A serving robot stops when a rubber switch edge behind its front skirt is pressed. The edge is 10 mm high and is stuck round the rim of a 5 mm base plate, level with its underside, so its upper half needs backing with the same outline. From the robot's centre the rim runs through (0, -244), turns a 94 mm corner about (131, -139) and ends at (229, -100); the left side mirrors this. The edge's lead comes inward at x = 0 and needs 10 mm of width. A caster needs a clear 55 mm radius about (136, -168), and its 157 × 62 mm bridge, its corners rounded to 13 mm and turned 20 degrees anticlockwise from above, stands on the plate there. The plate can be tapped. A knock presses with about 50 N. Each robot needs a left and a right backing, 4,000 pieces a year.

The backing has to fill the 5 mm between the plate's top and the edge's top and follow the rim exactly. A flat strip of 5 mm S235 does both. The laser cuts its outer line to the plate's own curve, so the rubber finds one even face.

A flat piece with plain holes has no hand. Turned over, the right rail becomes the left one, and one part serves both sides. Each starts 7 mm from the middle, which leaves a 14 mm gap for the lead.

The strip is 10 mm wide and swells into round pads, 14 mm across, at four M4 screws, which clamp it to the plate. Toward the caster it is cut back to the 55 mm circle and to 0.5 mm outside the bridge's foot, where about 4 mm of width remain. There a 50 N knock between two screws makes about 90 MPa, so nothing thicker or folded is needed. Zinc is enough behind a skirt.

The model, in FreeCAD:

```python
"""Edge rail. Lies on the plate's rim, so that the switch edge is backed over its whole height; the left one is turned over."""

import math
import FreeCAD as App
import Part
from FreeCAD import Vector

GAP = 0.5
CLEAR = {3: 3.4, 3.5: 3.9, 4: 4.5, 5: 5.5, 6: 6.6}  # ISO 273 medium
BASE_W, BASE_D = 486, 500
CORNER_R, FRONT_R, FLANK_R = 105, 900, 1500
NOSE = 5
PLATE_T = 5
FRONT_INSET = 11
EDGE_H = 10
EDGE_END = -100
RAIL_W = 10
RAIL_GAP = 14
RAIL_HOLES = [(20, -234), (95, -229), (190, -200), (218, -112)]
CASTER_X = 136
CASTER_Y = 168
CASTER_PLATE = 62
SWIVEL_ROOM = 55
BRIDGE_L = 157
BRIDGE_R = 13
BRIDGE_TURN = 20
BRIDGE_AT = App.Placement(Vector(CASTER_X, -CASTER_Y, 0), App.Rotation(Vector(0, 0, 1), BRIDGE_TURN))


def holes(part, spots, d, start, end):
    """Plain holes in the part that is being built."""
    return part.cut([Part.makeCylinder(d / 2, end - start, Vector(x, y, start)) for x, y in spots])


def base_plan(inset, nose=0):
    """The base from above: four gently bowed sides and four round corners."""
    flank = Vector(BASE_W / 2 - FLANK_R, 0, 0)
    right = []
    for way, half in ((-1, BASE_D / 2 + nose), (1, BASE_D / 2)):
        end = Vector(0, way * (half - FRONT_R), 0)
        a, b, c = FLANK_R - CORNER_R, FRONT_R - CORNER_R, (end - flank).Length
        swing = math.degrees(math.acos((a * a + c * c - b * b) / (2 * a * c)))
        turn = App.Rotation(Vector(0, 0, 1), way * swing)
        centre = flank + turn.multVec((end - flank).normalize()) * a
        u, v = (centre - end).normalize(), (centre - flank).normalize()
        right += [centre + w * (CORNER_R - inset) for w in (u, (u + v).normalize(), v)][::-way]
    right = right[:3] + [Vector(BASE_W / 2 - inset, 0, 0)] + right[3:]
    ring = right + [Vector(0, BASE_D / 2 - inset, 0)] + [Vector(-p.x, p.y, 0) for p in right[::-1]] + [Vector(0, inset - nose - BASE_D / 2, 0), right[0]]
    return Part.Face(Part.Wire([Part.Arc(*ring[k:k + 3]).toShape() for k in range(0, 16, 2)]))


def bumper_zone(left=-BASE_W, end=EDGE_END):
    """The front of the base with both its corners."""
    corners = [(left, -BASE_D), (BASE_W, -BASE_D), (BASE_W, end), (left, end), (left, -BASE_D)]
    return Part.Face(Part.makePolygon([Vector(x, y, 0) for x, y in corners]))


thick = EDGE_H - PLATE_T
up = Vector(0, 0, thick)

rail = base_plan(FRONT_INSET, NOSE).extrude(up)
rail = rail.cut(base_plan(FRONT_INSET + RAIL_W, NOSE).extrude(up))
rail = rail.common(bumper_zone(RAIL_GAP / 2).extrude(up))
rail = rail.fuse([Part.makeCylinder(7, thick, Vector(x, y, 0)) for x, y in RAIL_HOLES])

rail = rail.cut(Part.makeCylinder(SWIVEL_ROOM, thick, BRIDGE_AT.Base))
length, width = BRIDGE_L + 2 * GAP, CASTER_PLATE + 2 * GAP
bridge = Part.makeBox(length, width, thick, Vector(-length / 2, -width / 2, 0))
bridge = bridge.makeFillet(BRIDGE_R + GAP, [e for e in bridge.Edges if e.BoundBox.ZLength > thick / 2])
rail = rail.cut(bridge.transformed(BRIDGE_AT.toMatrix()))

rail = holes(rail, RAIL_HOLES, CLEAR[4], 0, EDGE_H)

result = rail.removeSplitter()
Part.show(result)
```
